We need the crosswise members of the frame under an electric hot table. Each fits between two parallel mild steel rails, 50.8 mm square, whose facing sides are 898.4 mm apart. Positions below are from its mid-length.

Five lie at the top, under an insulation pan; a cabinet is slid in below, with its roof 58.8 mm under that pan. Each holds three steel lugs on one side, and the heated plate bears on these 75 mm from the member's centreline. The worst case has no post beneath, and lugs at -170, 0 and +380 mm. Allow 0.9 kN on each, twice an even share of 9 kN over 21 lugs.

Two lie in the base. A 50.8 mm square post stands on the middle of each, and two rails of that size butt against one side at ±300 mm.

One design should serve all seven places, so 140 a year.

The member is loaded in bending and, because the lugs all stand on one side, in twist: 0.9 kN x 75 mm = 68 N m from each. A closed tube resists twist far better than an open channel, and gives lugs, posts and rails flat faces to be welded to.

I use S235 square tube, 50.8 x 3 mm, sawn square to 898.4 mm, welded in and painted with the frame. It lies flush with the rails and leaves 8 mm over the cabinet's roof.

Taking the ends as hinged, the moment at mid-length is 1,140 N x 449 mm - 900 N x 170 mm = 359 N m. Over a section modulus of 8,200 mm³ that is 44 MPa, well under the steel's 235 MPa.

Both ends are closed by their welds, so a 4 mm hole in the underside, 80 mm from one end, lets the heated air out.

The part in FreeCAD (millimetres):

```python
"""Cross member."""

import FreeCAD as App
import Part
from FreeCAD import Vector

TUBE, TUBE_WALL, TUBE_R = 50.8, 3, 5
FRAME_W = 1000
CROSS_L = FRAME_W - 2 * TUBE
WELD_VENT, WELD_VENT_END = 4, 80


def rounded_bar(length, size, radius):
    bar = Part.makeBox(length, size, size, Vector(-length / 2, -size / 2, -size / 2))
    # the four long edges have their centres at x = 0
    long_edges = [e for e in bar.Edges if abs(e.CenterOfMass.x) < 0.01]
    return bar.makeFillet(radius, long_edges)


def square_tube(length):
    outer = rounded_bar(length, TUBE, TUBE_R)
    inner = rounded_bar(length, TUBE - 2 * TUBE_WALL, TUBE_R - TUBE_WALL)
    return outer.cut(inner)


tube = square_tube(CROSS_L)
length = CROSS_L

# weld vent, through the lower wall only
vent = Part.makeCylinder(WELD_VENT / 2, TUBE, Vector(length / 2 - WELD_VENT_END, 0, -TUBE))

result = tube.cut(vent)
Part.show(result)
```
